Turned by a knob with up to 1 N·m, this spindle opens and shuts the drain valve of a steam vessel, in water and steam at up to 1.75 bar and 131 °C. Measured outwards from its seat, a 90° cone at the mouth of a 5 mm bore, the body is tapped M10×1 from 7.5 to 18.4 mm; the bonnet has a 90° inner cone narrowing from 9.7 mm at 20 mm to an 8 mm bore, which runs on to 30.5 mm; and the knob, bored just over 8 mm from 31.5 to 41.5 mm, is held by a 2 mm cross pin at 36 mm. It has to lift 2.5 mm and no further, seal in the bonnet with a stock 5.5 × 1.5 mm O-ring, and be made 1,500 times a year.

C360 brass turns cleanly and doesn't rust, so the spindle is one turned piece with a single cross-drilled hole.

The nose is 6.5 mm across and ends in a 90° cone that closes the 5 mm bore. Behind it is 9 mm of M10×1 thread, so the full lift takes 2.5 turns. The thread's chamfered outer end then meets the bonnet's inner cone, and the spindle can't be screwed out.

The stem is 7.94 mm, a sliding fit in the bonnet. Its O-ring groove is 2 mm wide with a 5.6 mm root, which leaves 1.2 mm for the 1.5 mm cord, a squeeze of 20%. The ring stays inside the 8 mm bore, shut or open. The groove is the weakest section in torsion: 16 × 1,000 / (π × 5.6³) = 29 MPa.

The model, in CadQuery:

```python
"""Tap spindle, in its shut position. Z points outwards and the seat is at Z = 1, so heights here are 1 mm more than those measured from the seat."""

import cadquery as cq

M10F = (10, 1)
SEAT_W = 0.3
CROSS_PIN_D = 2
CROSS_PIN_Z = 37
TAP_BORE = 5
TAP_SEAT_Z = 1
TAP_NOSE_D = 6.5
TAP_THREAD_Z = 10
TAP_THREAD_L = 9
TAP_STEM_D = 8
TAP_STEM_TOP = 42
PACKING_Z = 25.5
PACKING_W = 2
PACKING_ROOT = 5.6
PLAY = 0.06


def section(rows):
    """Half section through rows of (diameter, z)."""
    return cq.Workplane("XZ").polyline([(d / 2, z) for d, z in rows]).close()


def solid(outline):
    """Half section of a turned outline, closed along its axis."""
    return section([(0, outline[0][1]), *outline, (0, outline[-1][1])])


def ring(outer, inner, z0, z1):
    return section([(inner, z0), (inner, z1), (outer, z1), (outer, z0)])


def root(thread):
    return round(thread[0] - 1.3 * thread[1], 1)


def male(thread, tip, shoulder):
    """Rows of a threaded end with its lead-in, from the top down."""
    lead = (thread[0] - root(thread)) / 2 * (1 if shoulder > tip else -1)
    rows = [(root(thread), tip), (thread[0], tip + lead), (thread[0], shoulder)]
    return rows if tip > shoulder else rows[::-1]


def cone(d, bore, seat_z, width=SEAT_W):
    """Rows of a 90 degree valve cone, from diameter d down to its tip, as it sits in its seat."""
    mouth = bore + 2 * width
    return [(d, seat_z + (d - mouth) / 2), (bore - 2, seat_z - 1 - width)]


TAP_COLLAR_Z = TAP_THREAD_Z + TAP_THREAD_L
TAP_SPINDLE = [(TAP_STEM_D - 1, TAP_STEM_TOP), (TAP_STEM_D - PLAY, TAP_STEM_TOP - 0.8), (TAP_STEM_D - PLAY, TAP_COLLAR_Z),
               *male(M10F, TAP_COLLAR_Z, TAP_THREAD_Z)[:2], *male(M10F, TAP_THREAD_Z, TAP_COLLAR_Z)[1:], (TAP_NOSE_D, TAP_THREAD_Z), *cone(TAP_NOSE_D, TAP_BORE, TAP_SEAT_Z)]

packing_groove = ring(
    TAP_STEM_D, PACKING_ROOT, PACKING_Z - PACKING_W / 2, PACKING_Z + PACKING_W / 2
).revolve(360, (0, 0, 0), (0, 1, 0))

cross_pin = (
    cq.Workplane("YZ", origin=(0, 0, CROSS_PIN_Z))
    .circle(CROSS_PIN_D / 2)
    .extrude(TAP_STEM_D, both=True)
)

spindle = (
    solid(TAP_SPINDLE)
    .revolve(360, (0, 0, 0), (0, 1, 0))
    .cut(packing_groove)
    .cut(cross_pin)
)

result = spindle
```
